Near each corner of a machine cabinet, an upright joins the bottom sill to the top rail and ties the wall to a separate corner profile. That upright is your part.

Sill and rail are 510 mm apart. Each sends one M8 screw into the upright's end, on its centre line, entering 19 mm from below and 14 mm from above. The wall is 45 mm thick, and the door openings leave 45 mm of width. The corner profile stands against one side. It has a T-slot on the upright's centre line, with M8 nuts that can sit at any height, and its screws must go in from the opposite side with nothing standing out into the opening.

An operator may rest 500 N on the rail. The cabinet stands indoors. Eight go into each machine, 96 a year.

Stock 45 × 45 slotted profile in 6063 fills the space exactly, so the work is sawing to 510 mm, drilling and tapping, then anodising.

The profile's 6.8 mm core is already the tapping size for M8. I thread both ends 24 mm deep, enough for the 19 mm screw.

Two cross holes, 90 mm from each end, tie the post to the corner profile. They are 9 mm right through. On the opening's side they widen to 14 mm for the first 6 mm, because a 13 mm cap head will not pass the 10 mm slot mouth. The head then bears on the slot's floor, 14 mm down, and nothing stands out.

Strength is no issue: 500 N on some 700 mm² at a cross hole is under 1 MPa.

The part in CadQuery (millimetres):

```python
"""Cabinet post."""

import math
import cadquery as cq

CLEAR = {2: 2.4, 3: 3.4, 4: 4.5, 5: 5.5, 6: 6.6, 8: 9, 12: 13.5}
BAR = 45
HALF = BAR / 2
SLOT = [(5, 0), (5, 4), (10.5, 4), (10.5, 10), (6.8, 14)]  # half width, depth
CORE_D, CORE_TAP, ACCESS_D = 6.8, 24, 14
TOP, SILL = 810, 120
CORNER_H = TOP - BAR - SILL
POST_H = CORNER_H - 3 * BAR  # under a head rail of two cells
POST_BOLTS = 90  # from each end


def polar(r, degrees):
    return r * math.cos(math.radians(degrees)), r * math.sin(math.radians(degrees))


def slot(x, y, degrees):
    """The T-slot whose mouth is at x, y, and looks along degrees."""
    (nx, ny), points = polar(1, degrees), SLOT + [(-w, deep) for w, deep in reversed(SLOT)]
    return [(round(x - nx * deep - ny * w, 3), round(y - ny * deep + nx * w, 3)) for w, deep in points][::-1]


def bar_section():
    """Outline of a 45 x 45 profile."""
    rim = [
        (HALF - 1, -HALF),
        (HALF, 1 - HALF),
        *slot(HALF, 0, 0),
        (HALF, HALF - 1),
        (HALF - 1, HALF),
        *slot(0, HALF, 90),
    ]
    return rim + [(-x, -y) for x, y in rim]


def bolt_ways(places):
    """Cross holes along x; the screws' heads drop into the slot on the -x side, and bear on its floor."""
    points = [(0, z) for z in places]
    side = cq.Workplane("YZ", origin=(-HALF, 0, 0)).pushPoints(points)
    shanks = side.circle(CLEAR[8] / 2).extrude(BAR)
    heads = (
        cq.Workplane("YZ", origin=(-HALF, 0, 0))
        .pushPoints(points)
        .circle(ACCESS_D / 2)
        .extrude(6)
    )
    return shanks.union(heads)


def make_post():
    """A profile along z, with bolt ways from -x, and M8 in the ends of the core."""
    post = (
        cq.Workplane("XY")
        .polyline(bar_section())
        .close()
        .extrude(POST_H)
    )
    voids = cq.Workplane("XY").rarray(BAR - 12, BAR - 12, 2, 2).rect(7, 7).extrude(POST_H)
    core = cq.Workplane("XY").circle(CORE_D / 2).extrude(POST_H)
    tap = cq.Workplane("XY").circle(8 / 2).extrude(CORE_TAP)
    return (
        post.cut(voids)
        .cut(core)
        .cut(bolt_ways((POST_BOLTS, POST_H - POST_BOLTS)))
        .cut(tap)
        .cut(tap.translate((0, 0, POST_H - CORE_TAP)))
    )


result = make_post()
```
